Two joints of a servo case must keep out splashing water, and one seal should serve both. That makes 400,000 seals a year.

- Each seal lies in a rebate whose outer wall is 39.1 x 19.1 mm with R1.6 corners.
- Closed height is 0.8 mm at the lower joint and 0.9 mm at the upper.
- The wall behind it measures 37.5 x 17.5 mm at the lower joint and 37.56 x 17.56 mm at the upper, with gaps in both.
- Screw holes 2.3 mm across break the rebate's floor at (±17.7, ±7.6) from the centre. The seal must not hang over them.
- Four small screws in plastic close the case, so the closing force must stay low.
- The motor warms the case to 70 °C.

Low closing force and a warm case point to soft silicone. A closed ring this thin is best pressed in a mould, parted at half height so that both faces come out alike.

The ring is 39.0 x 19.0 mm outside, 0.05 mm inside the rebate's wall, which supports it. It is 0.5 mm wide, so its inner edge lies 0.15 mm clear of the screw holes before it is squeezed. In the lower joint it spreads to about 0.65 mm, and the rebate's wall is 0.70 mm from the holes, so about 0.05 mm is left.

At 1.1 mm high it is squeezed by 0.3 mm in the lower joint (27 percent) and 0.2 mm in the upper (18 percent). Silicone does not shrink under pressure, so it needs room to spread. Its section is about 0.52 mm², against 0.64 mm² in the tighter groove, so the groove never fills. Edges are rounded by 0.2 mm.

The model, in CadQuery:

```python
"""Case gasket. Drawn unsqueezed."""

import cadquery as cq

CASE_L = 40
CASE_W = 20
REBATE_LIP = 0.45
REBATE_R = 1.6
GASKET_W, GASKET_H = 0.5, 1.1


def rounded_block(inset):
    return (
        cq.Workplane("XY")
        .box(CASE_L - 2 * (REBATE_LIP + inset), CASE_W - 2 * (REBATE_LIP + inset), GASKET_H)
        .edges("|Z")
        .fillet(REBATE_R - inset)
    )


part = (
    rounded_block(0.05)
    .cut(rounded_block(0.05 + GASKET_W))
    .faces("|Z")
    .edges()
    .fillet(0.2)
)

result = part
```
